- Closes the top of a moving soldering head and covers the motor behind it; 1,200 a year.
- Datum: top edge and front face of the head's back plate, on its centre line.
- The back plate is 95.6 mm wide and 8 mm thick, with M3 threads in its top edge at ±25, 4 mm behind the datum.
- In front, a cover 98 mm wide ends level with the plate's top. It reaches 115 mm forward and has 11.2 mm outside corner radii.
- Behind, a motor with its brake fills 11.2 mm left to 45.2 mm right, 8 to 96 mm back and 1.3 to 57.7 mm down. It needs cooling air; the brake alone gives off 9 W.
- A cable chain passes under the motor, its top 61.5 mm down.
- The head accelerates at 6 m/s², so mass counts.

Lid and motor hood can be one folded piece, held by the two screws that the back plate offers. I use 1.5 mm 5052 sheet, laser-cut, folded, tumbled and powder coated. About 35,600 mm² of it weighs 0.14 kg; steel would be nearly three times that, on an axis that has to accelerate.

The flat front follows the cover's outline, with the same 11.2 mm corners. Behind the plate, three flaps fold down 60 mm from the top face. They leave 2.3 mm beside the motor at the tight side and 3.5 mm behind its brake, and they end 3 mm above the chain.

The underside stays open. Air enters there and leaves through eight upright slots, 4 mm wide, in the rear flap. The flaps stop short of each other at the corners, so the folds do not collide and nothing needs welding.

The model, in build123d:

```python
"""Head cap. Its z runs up from the back plate's lower edge, so the brief's datum lies at z = 250.5."""

from build123d import *

BACK = (0, 1, 0)
UP = (0, 0, 1)
SIDES = (-1, 1)  # left and right
CUT = Mode.SUBTRACT


def pair(half, middle=0):
    return middle - half, middle + half


def row(count, pitch, middle=0):
    return [middle + (k - (count - 1) / 2) * pitch for k in range(count)]


def grid(xs, ys, zs):
    """All points with these coordinates; each is one number or several."""
    xs, ys, zs = (v if isinstance(v, (list, tuple)) else [v] for v in (xs, ys, zs))
    return [(x, y, z) for x in xs for y in ys for z in zs]


CLEAR = {3: 3.4, 4: 4.5, 5: 5.5, 6: 6.6, 8: 9}
PANEL = 1.5
PLATE = 8  # thickness of the back plate
HEAD_W = 98
HEAD_H = 252
HEAD_DEPTH = 115
HEAD_BEND = 10
HEAD_SHEET = 1.2
HEAD_TOP = HEAD_H - PANEL
HOOD_Y = 101
HOOD_Z = 192
CAP_SCREWS = pair(25)
Z_MOTOR = 221


def block(xs, ys, zs, mode=Mode.ADD):
    with Locations(tuple(sum(span) / 2 for span in (xs, ys, zs))):
        Box(*(abs(b - a) for a, b in (xs, ys, zs)), mode=mode)


def outline(corners):
    """A sketch through corners (u, v), or (u, v, radius) where they are round."""
    with BuildSketch() as sketch:
        area = sum(a[0] * b[1] - a[1] * b[0] for a, b in zip(corners, corners[1:] + corners[:1]))
        Polygon(*[c[:2] for c in corners[::1 if area > 0 else -1]], align=None)
        for u, v, radius in (c for c in corners if len(c) == 3 and c[2]):
            fillet(sketch.vertices().sort_by_distance((u, v, 0))[0], radius)
    return sketch.sketch


def symmetric(half):
    """An outline from its half on the side of positive u."""
    return half + [(-u, *rest) for u, *rest in half[::-1]]


def prism(axis, corners, span, mode=Mode.ADD):
    """Extrudes an outline over a span of x, y or z; its corners have the other two coordinates."""
    low, high = sorted(span)
    plane = {"x": Plane.YZ.offset(low), "y": Plane.XZ.offset(-high), "z": Plane.XY.offset(low)}[axis]
    extrude(plane * outline(corners), high - low, dir=plane.z_dir, mode=mode)


def folded(axis, path, span, t=PANEL, radius=None):
    """Bent sheet. The path is one face of it, and the metal lies to the path's left."""
    radius, points = radius or t, [Vector(p) for p in path]
    ways = [(b - a).normalized() for a, b in zip(points, points[1:])]
    near, far = [], []
    for p, a, b in zip(points, ways[:1] + ways, ways + ways[-1:]):
        turn = a.cross(b).Z
        q = p + Vector(UP).cross(a + b) * (t / (1 + a.dot(b)))
        radii = (0, 0) if abs(turn) < 1e-9 else (radius + t, radius) if turn > 0 else (radius, radius + t)
        near.append((p.X, p.Y, radii[0]))
        far.append((q.X, q.Y, radii[1]))
    prism(axis, near + far[::-1], span)


def on(way, points):
    return Locations(*[Plane(p, z_dir=way) for p in points])


def holes(way, points, d, depth):
    """Holes into the face that looks this way."""
    with on(way, points):
        Cylinder(d / 2, depth, align=(Align.CENTER, Align.CENTER, Align.MAX), mode=CUT)


def slots(way, points, along, length, width, depth):
    """Slots with round ends, the length between their centres."""
    with BuildSketch(*[Plane(p, along, way) for p in points]) as sketch:
        SlotCenterToCenter(length, width)
    extrude(sketch.sketch, depth, dir=-Vector(way), mode=CUT)


half, bend = HEAD_W / 2, 2 * PANEL
with BuildPart() as cap:
    prism("z", symmetric([(half, -HEAD_DEPTH, HEAD_BEND + HEAD_SHEET), (half, HOOD_Y - bend)]), (HEAD_TOP, HEAD_H))
    folded("x", [(HOOD_Y, HOOD_Z), (HOOD_Y, HEAD_H), (0, HEAD_H)], pair(half - bend))
    for side in SIDES:
        block((side * (half - bend), side * half), (PLATE - 1, HOOD_Y), (HEAD_TOP, HEAD_H), CUT)
    folded("y", [(half, HOOD_Z), (half, HEAD_H), (-half, HEAD_H), (-half, HOOD_Z)], (PLATE + 0.5, HOOD_Y - bend))  # round the Z motor
    holes(UP, grid(CAP_SCREWS, PLATE / 2, HEAD_H), CLEAR[3], PANEL)
    slots(BACK, grid(row(8, 10), HOOD_Y, Z_MOTOR - 2), UP, 30, 4, PANEL)  # vents for the Z motor

result = cap.part
```
